A robot joint's hollow motor shaft turns at 3,030 rpm and passes 2.4 N m to a strain wave gear. Positions run rearward from the front bearing's front face. Bearings of 30 mm bore lie at 0 to 7 and 41.5 to 48.5 mm, and a rotor of 51 mm bore at 16.5 to 39.5. The gear's cam, 28 mm bore, lies at -24.5 to -15.5. Seal lips run on 30 mm at -6.5 and on 25 mm at -27. A brake clutch of 28 mm bore, which the shaft must drive and squeeze, fills 51.3 to 58.4; an encoder hub, 27 mm bore and 3 mm thick, follows. An 18 mm cable tube passes through, and its 17 x 23 x 4 bearing sits inside the shaft at 52 to 56. The gear thrusts 120 N either way, to be taken by the rear bearing. 12,000 are needed a year.

Everything sits on one axis, so I turn the shaft from thick C45 tube, harden it where the seals run and grind it. It is 90.6 mm long.

The 21.5 mm bore clears the cable tube by 1.75 mm all round and opens to 23 mm for the tube's bearing. Torsion decides nothing: 2.4 N m gives under 1 MPa beside the cam.

A collar at the front of the rotor's seat locates the rotor. The rear bearing lies between a shoulder and a circlip groove 29 mm across, so it takes thrust both ways. Only 1.3 mm stands beyond the groove, but 120 N shears it with about 1 MPa.

Two flats, 26.2 mm apart, drive the clutch's washers and take the encoder hub's set screw. An M28 x 0.5 thread takes the nut that squeezes the clutch. The wall is thinnest at the flats, 1.6 mm.

CAD program (OpenSCAD, mm):

```openscad
/* Large motor shaft. Two flats drive the clutch's washers, and take the set screw of the encoder's hub.
Z points rearward, and the front bearing's front face is at z = -30. */

$fn = 180;

flange_back = -59;
ring_back = -46;
nose_seal = [25, 32, 4];
bearing = [30, 42, 7];
tube_bearing = [17, 23, 4];
front_bearing = -30;
rotor_r = 25.5;
stack = [-13.5, 9.5];
plate = 21;
cam_r = 14;
cam_fit = 0.015;
shaft_bore = 21.5;
washer = [28, 37];
shaft_end = 27;
circlip = [29, 2.3, 1.5];  // snap ring SW 30: its groove's diameter, its width and thickness

// k5 under the motor's bearings, and the play of what is pushed on by hand; on the radius
JOURNAL_FIT = 0.003;
SLIP_FIT = 0.005;
CIRCLIP_PLAY = 0.1;
BOARD_LIFT = 14;
GEAR_PILOT = 3.3;
WASHER_T = 0.5;
LINING_T = 0.5;
STAR_T = 1.5;
WAVE_T = 1.2;
SHAFT_FLAT = 0.9;
NUT_T = 2;
CLUTCH_SET = 0.4;
HUB_T = 3;

hub_face = flange_back + GEAR_PILOT;  // The output flange's face toward the gear.
cam_back = ring_back + 0.5;
cam_front = hub_face + 1.2;

// Undersides of the clutch's first washer and the motor's encoder ring.
clutch = plate + 0.3;
ring = clutch + 2 * WASHER_T + 2 * LINING_T + STAR_T + WAVE_T + NUT_T + CLUTCH_SET;

shaft_top = ring + HUB_T;
tube_bearing_level = plate + 1;
circlip_level = stack[1] + 2 + bearing[2];  // The back of the motor's rear bearing.

// The rear bearing lies between a shoulder and a circlip, and takes the wave generator's thrust both ways.
module motor_shaft_section() {
    bore = shaft_bore / 2;
    nose = nose_seal[0] / 2;
    cam = cam_r + cam_fit;
    journal = bearing[0] / 2 + JOURNAL_FIT;
    brake = washer[0] / 2;
    shoulder = bearing[0] / 2 + 1.3;
    rotor = rotor_r - 0.02;
    pilot = shaft_end / 2;
    race = tube_bearing[1] / 2 + SLIP_FIT;

    tip = hub_face - nose_seal[2] + 0.5;
    front = cam_front;
    end = shaft_top;
    floor_z = tube_bearing_level - 0.3;
    low = stack[0];
    high = stack[1];
    groove = circlip[0] / 2;
    near = circlip_level - CIRCLIP_PLAY;
    far = circlip_level + circlip[2];

    polygon([
        [bore, tip], [nose - 0.4, tip], [nose, tip + 0.6], [nose, front],
        [cam - 0.4, front], [cam, front + 0.7], [cam, cam_back],
        [journal - 0.4, cam_back], [journal, cam_back + 1],
        [journal, front_bearing + bearing[2]], [shoulder, front_bearing + bearing[2]],
        [shoulder, low - 2], [rotor + 1.5, low - 2], [rotor + 1.5, low],
        [rotor, low], [rotor, high - 0.5], [rotor - 0.5, high],
        [shoulder, high], [shoulder, high + 2], [journal, high + 2],
        [journal, near], [groove, near], [groove, far], [journal, far],
        [journal, clutch - 0.5], [journal - 0.15, clutch],
        [brake, clutch], [brake, ring],
        [pilot, ring], [pilot, end - 0.3], [pilot - 0.3, end],
        [race + 0.3, end], [race, end - 0.3], [race, floor_z], [bore, floor_z]
    ]);
}

difference() {
    rotate_extrude() motor_shaft_section();
    for (angle = [0, 180])
        rotate(angle)
            translate([washer[0] / 2 - SHAFT_FLAT, -washer[0] / 2, clutch])
                cube([2 * SHAFT_FLAT, washer[0], BOARD_LIFT]);
}
```
